- Keeps a motor's front ball bearing in its seat when the shaft is pushed rearward, for example while a pulley is fitted.
- Bearing: outer ring 52 across, standing 0.15 proud of the housing around it. Nothing within 45 mm across may be touched, as the inner ring turns and the bearing's shields are thin.
- Three M4 threads lie on a 29.5 mm radius round the bearing's axis, at 100°, 190° and 305°.
- Behind the bearing's face there are 5.5 mm for this part and its screw heads, before the winding begins.
- Inside a closed motor, up to about 100 °C; 3,000 a year.

This is a flat part with holes and a few thousand are needed, so it is laser cut from 3 mm S235, tumbled and zinc plated. No press tool is needed.

The bore is 46.5, which leaves the bearing's shields free and laps the 52 mm outer ring by 2.75 all round. The bearing stands 0.15 proud, so the screws spring the plate onto the ring and clamp it firmly.

A full disc wide enough for the screws would be 70 across. Instead the ring is 60 across, with an 11 mm round lobe at each screw, blended by R3 fillets. The 4.5 mm holes keep 4 mm of metal toward the bore and 3.2 toward the rim. With 2.2 mm button heads the stack is 5.2 high and stays clear of the winding.

The model, in OpenSCAD:

```openscad
// Bearing retainer.

$fn = 96;

CLEARANCE_M4 = 4.5;
RETAINER_R = 29.5;
RETAINER_ANGLES = [100, 190, 305];
RETAINER_T = 3.04;
RETAINER_BORE = 46.5;
RETAINER_D = 60;
RETAINER_LOBE_D = 11;
RETAINER_FILLET = 3;

module at_lobes() {
    for (a = RETAINER_ANGLES)
        translate([RETAINER_R * cos(a), RETAINER_R * sin(a)])
            children();
}

module outline() {
    difference() {
        // fillets where the lobes meet the ring
        offset(r = -RETAINER_FILLET) offset(delta = RETAINER_FILLET)
            union() {
                circle(d = RETAINER_D);
                at_lobes() circle(d = RETAINER_LOBE_D);
            }
        circle(d = RETAINER_BORE);
        at_lobes() circle(d = CLEARANCE_M4);
    }
}

module retainer() {
    linear_extrude(height = RETAINER_T) outline();
}

retainer();
```
